This cover closes the cell compartment in the curved back of a small toy robot and must stay on under a 67 N outward pull at its free end, 17 mm from the screw. Measured from the opening's middle and the body's seam (y = 0), the opening is 36.3 mm wide and 15.7 high, the back's surface lies at y = 19, and a captive M2 screw with a 4 mm head and a 1.5 mm neck enters a nut at y = 11.6 to 13.2; the shell has a seat round the screw at y = 15.9 and, from 4.6 mm above and below it, room down to y = 10.95. Round the opening, except where the hook passes, a ledge 1.5 mm under the back's surface bears the cover's rim. At x = 18.2 the shell's edge can be hooked from inside, below y = 11, over a height of 6.6 mm. Cells 11.6 mm across lie along x with their axis at y = 7.3 and must stay put. Indoor use by children; 200,000 a year.

The pull bends the door about its screw with 67 × 17 = 1,140 N mm. A flat 1.5 mm plate 15.4 mm high would see about 200 MPa, so two ribs run along the inside, reaching in to y = 11.1. They bring the stress to roughly 35 MPa, close to what ABS bears, so the pull must be tested. The same ribs stop about 0.2 mm short of the cells and keep them down.

One end has a 6 mm wide hook that swings under the shell's edge, so a single screw is enough. The screw's head sinks into a 4.4 mm well with a 1.1 mm floor. The hole in that floor is 1.7 mm: the neck turns freely, but the 2 mm thread cannot fall back through it.

The door is injection moulded in ABS. Its outer face continues the curve of the back, and it leaves 0.15 mm of play at its ends. Along the long edges the draft of door and opening widens the gap to about 0.3 mm at the outer face.

CAD program (CadQuery, mm):

```python
"""Battery door. A piece of the back, with a well for its screw, a hook at one end, and two deep ribs that stiffen it and keep the cells down.
The opening's middle is at x = 0, z = 47; y = 0 is the body's seam, and +y points out of the back."""

import math
import cadquery as cq

DRAFT = 1
SLOPE = math.tan(math.radians(DRAFT))
RIB_DRAFT = 0.7
RIB_SLOPE = math.tan(math.radians(RIB_DRAFT))
PAST = 2  # lofts run this far past the seam before they are trimmed
TORSO = ((17.5, -4, 4, 6, 6), (20, -10, 10, 11.2, 11), (23, -14.3, 14.3, 14, 13.8), (26, -17.6, 17.6, 15.7, 15.5), (29, -19.7, 19.7, 16.7, 16.5),
         (36, -22.4, 22.4, 18, 17.9), (44, -23.8, 23.8, 18.9, 18.8), (50.5, -23.8, 23.8, 19.1, 19), (55, -22.9, 22.9, 18.8, 18.6), (59.5, -21.8, 21.8, 18.1, 17.8),
         (64, -20.8, 20.8, 17, 16.5), (66, -20.2, 20.2, 16.1, 15.6), (67.3, -18.7, 18.7, 14.7, 14.3), (67.8, -16.4, 16.4, 12.6, 12.4))
TORSO_POWER = 2.15
BIG = dict(d=2, pilot=1.6, clear=2.3, boss=4.2, well=4.4)
THIN = 1.1  # inner walls and ribs
CELL_Z = 47
DOOR, DOOR_T, DOOR_SEAT_Y = (36, 15.4, 1.5), 1.5, 15.9
DOOR_RIB_Z, DOOR_RIB_X, DOOR_RIB_Y = (4.7, 5.8), 14.3, 11.1
DOOR_HOOK = ((15.8, 13), (16.7, 10.4), (18.3, 8.3), (19.2, 8.3), (19.2, 9.6), (17.9, 11.1), (17.9, 12))
DOOR_HOOK_W = 6
DOOR_SCREW = dict(d=2, pitch=0.4, length=6, threaded=2.4, neck=1.5, hole=1.7, clear=2.4)  # the thread is screwed through the door's hole, which then keeps it


def running(steps):
    """The distance run at the start and after each step."""
    run = [0]
    for step in steps:
        run.append(run[-1] + step)
    return run


def step_at(run, s):
    """The index of the step that holds the distance s."""
    return min(sum(r <= s for r in run), len(run) - 1) - 1


def flowing(rows, count=240):
    """Many rows on curves that pass through the given ones and never overshoot them."""
    steps = [math.hypot(b[0] - a[0], max(abs(v - u) for u, v in zip(a[1:], b[1:]))) for a, b in zip(rows, rows[1:])]
    rates = [[(v - u) / h for u, v in zip(a, b)] for a, b, h in zip(rows, rows[1:], steps)]
    slopes = [rates[0], *([2 * p * q / (p + q) if p * q > 0 else 0 for p, q in zip(a, b)] for a, b in zip(rates, rates[1:])), rates[-1]]
    run, out = running(steps), []
    for i in range(count + 1):
        k = step_at(run, run[-1] * i / count)
        t, h = (run[-1] * i / count - run[k]) / steps[k], steps[k]
        out.append([(1 + 2 * t) * (1 - t) ** 2 * a + t * (1 - t) ** 2 * h * p + t * t * (3 - 2 * t) * b + t * t * (t - 1) * h * q
                    for a, b, p, q in zip(rows[k], rows[k + 1], slopes[k], slopes[k + 1])])
    return out


def set_in(rows, inset):
    """The rows of the surface that lies inset under the given one (over it, if negative)."""
    out, way = [], math.copysign(1, inset)
    for z, *_ in rows:
        near = [(r, math.sqrt(inset ** 2 - (r[0] - z) ** 2)) for r in rows if abs(r[0] - z) < abs(inset)]
        row = [z, *(s * way * min(way * s * r[i] - d for r, d in near) for i, s in ((1, -1), (2, 1), (3, 1), (4, 1)))]
        if rows[0][0] + inset <= z <= rows[-1][0] - inset and min(row[2] - row[1], *row[3:]) > 1:
            out.append(row)
    return out


def at_even_steps(points, count):
    run = running(math.dist(a, b) for a, b in zip(points, points[1:]))
    out = []
    for i in range(count):
        s = run[-1] * i / (count - 1)
        k = step_at(run, s)
        out.append([u + (v - u) * (s - run[k]) / (run[k + 1] - run[k]) for u, v in zip(points[k], points[k + 1])])
    return out


def half_section(row, tilt):
    """One level of the rear half body: two superellipse quarters that lean in from the seam by the draft."""
    z, x0, x1, _, depth = row
    crown, past, quarters = (x0 + x1) / 2, min(PAST, depth / 2), []
    curve = [(math.cos(t) ** (2 / TORSO_POWER), math.sin(t) ** (2 / TORSO_POWER)) for t in (math.pi / 2 * k / 200 for k in range(200))]
    for edge in (x0, x1):
        lean = math.copysign(SLOPE, edge - crown)
        quarters.append([(edge + lean * past, -past), *((crown + (edge - crown - lean * depth * v) * u, depth * v) for u, v in curve)])
    points = [cq.Vector(x, d, z + tilt * d) for x, d in at_even_steps([*quarters[0], (crown, depth), *quarters[1][::-1]], 27)]
    return cq.Wire.assembleEdges([
        cq.Edge.makeSpline(points, parameters=list(range(len(points)))),
        cq.Edge.makeLine(points[-1], points[0]),
    ])


def sculpted(rows, inset=0):
    """The rear half of a sculpted body, or of the room inset under it. Its flat ends have draft too."""
    fine = flowing(rows)
    levels = at_even_steps(set_in(fine, inset) if inset else fine, 34)
    z0, z1 = rows[0][0], rows[-1][0]
    return cq.Solid.makeLoft([half_section(r, RIB_SLOPE * (z0 + z1 - 2 * r[0]) / (z1 - z0)) for r in levels])


def disc(d, start, end):
    """A round about the screw's axis, from start to end along y, that is true at the seat and widens outward by the draft."""
    r0, r1 = (d / 2 + (y - DOOR_SEAT_Y) * SLOPE for y in (start, end))
    return cq.Solid.makeCone(r0, r1, end - start, cq.Vector(0, start, CELL_Z), cq.Vector(0, 1, 0))


def door_outline(grow=0):
    return cq.Sketch().rect(DOOR[1] + 2 * grow, DOOR[0] + 2 * grow).vertices().fillet(DOOR[2] + grow)


# the outline is true at y = 13
door = (
    cq.Workplane("ZX", origin=(0, 6, CELL_Z))
    .placeSketch(door_outline((13 - 6) * SLOPE))
    .extrude(23 - 6, taper=DRAFT)
    .cut(cq.Workplane(obj=sculpted(TORSO, DOOR_T)))
)

# the ribs are true at their inner edges
rib_grow = (22 - DOOR_RIB_Y) * RIB_SLOPE
rib_z = sum(DOOR_RIB_Z) / 2
ribs = (
    cq.Workplane("XZ", origin=(0, 22, CELL_Z))
    .pushPoints([(0, -rib_z), (0, rib_z)])
    .rect(2 * (DOOR_RIB_X + rib_grow), DOOR_RIB_Z[1] - DOOR_RIB_Z[0] + 2 * rib_grow)
    .extrude(22 - DOOR_RIB_Y, taper=RIB_DRAFT)
)

hook = (
    cq.Workplane("XY", origin=(0, 0, CELL_Z))
    .polyline(DOOR_HOOK)
    .close()
    .extrude(DOOR_HOOK_W / 2, both=True)
)

door = (
    door.union(cq.Workplane(obj=disc(BIG["well"] + 2 * THIN, DOOR_SEAT_Y, 22)))
    .union(ribs)
    .intersect(cq.Workplane(obj=sculpted(TORSO)))
    .union(hook)
    .cut(cq.Workplane(obj=disc(BIG["well"], DOOR_SEAT_Y + THIN, 22)))
    .cut(cq.Workplane(obj=disc(DOOR_SCREW["hole"], 14, 22)))
)

result = door
```
